Design the moving part of a reversing air valve for a pump, 300 a year. It runs upright in a ground alumina sleeve, bore 12 mm, between flat PP plugs 70 mm apart, and travels 7 mm. From the sleeve's middle, one 1.9 mm supply hole lies at 0, 3 mm outlet holes at ±10 mm and 3 mm exhaust holes at ±20 mm. In each end position one outlet is fed and the other vented, and supply must never be shut off. A short puff of pilot air at 2 to 7 bar on one end starts each throw; it must then finish and hold by itself, though a 1 mm bleed empties each end. The pilot air comes in from the side, through notches 4 mm wide and 3 mm deep in the sleeve's ends. The air is dry, without oil, at 10 to 50 C, and the plugs must not be dented.

Dry air without oil means no sliding seals, so the fit does the sealing: 11.98 mm in a 12 mm bore. A PEEK spool would grow by nearly all of that 0.02 mm over 40 K, while alumina follows the sleeve. It is pressed, cut green, fired and ground.

Length is 70 - 7 = 63 mm, so the plugs set the travel. A 7 mm stem carries three lands. The middle one is 1.7 mm wide, less than the supply hole, so there is no dead centre. The end lands run from 18.5 to 29 mm and open one exhaust as they cover the other.

At 2 bar the pilot pushes with up to 0.2 x 113 = 23 N, once the end has left its plug. To finish the throw, a 0.5 mm hole takes air from the fed side through a 2.5 mm bore to the end behind the spool. The bleed has four times its area, so this push stays weak and the next pilot overrides it. The 10 mm wide ends spread the blow on the plugs.

The model, in build123d:

```python
"""Spool. It runs free, and drops onto the lower end plug when the air is off."""

from math import radians, tan
from build123d import *

VALVE_H = 90
END_PLUG_H = 10
SPOOL_BORE = 12
SPOOL_PLAY = 0.02
PORT_PITCH = 10
SHIFT = 7
SLEEVE_L = VALVE_H - 2 * END_PLUG_H
SLEEVE_HOLE_D = 3
STEM_D, LAND_W, LAND_END = 7, 1.7, 29  # the middle land is narrower than the supply hole, so it never shuts it
SPOOL_END_D = 10  # broad ends spread the spool's blow on the plugs, and leave a ring for the pilot air
LAND_START = 2 * PORT_PITCH - SLEEVE_HOLE_D / 2
LATCH_D, LATCH_BORE, LATCH_Z = 0.5, 2.5, 15
X = Vector(1, 0, 0)
Z = Vector(0, 0, 1)


def rod(d, z0, z1, mode=Mode.ADD):
    with Locations((0, 0, (z0 + z1) / 2)):
        Cylinder(d / 2, abs(z1 - z0), mode=mode)


def hole(at, way, d, depth, point=True):
    """A hole from its mouth inward, with a drill's point or a flat floor."""
    tip = d / 2 / tan(radians(59)) if point else 0
    plane = Plane(at, z_dir=way)
    with BuildSketch(Plane(at, x_dir=plane.x_dir, z_dir=-plane.y_dir)) as half:
        Polygon((0, 0), (d / 2, 0), (d / 2, depth), (0, depth + tip), align=None)
    revolve(half.sketch, Axis(at, way), mode=Mode.SUBTRACT)


stock = 0

d, end = SPOOL_BORE - SPOOL_PLAY + 2 * stock, (SLEEVE_L - SHIFT) / 2 + stock
with BuildPart() as spool:
    Cylinder(STEM_D / 2, 2 * end)
    Cylinder(d / 2, LAND_W)
    for s in (-1, 1):
        rod(d, s * LAND_START, s * LAND_END)
        rod(SPOOL_END_D, s * LAND_END, s * end)
        # Latch: live air from the fed side seeps behind the spool, finishes its throw and holds it until a pilot overrides it
        hole((0, 0, s * end), -s * Z, LATCH_BORE, end - LATCH_Z + 1)
        hole((0, 0, s * LATCH_Z), X, LATCH_D, STEM_D)

result = spool.part
```
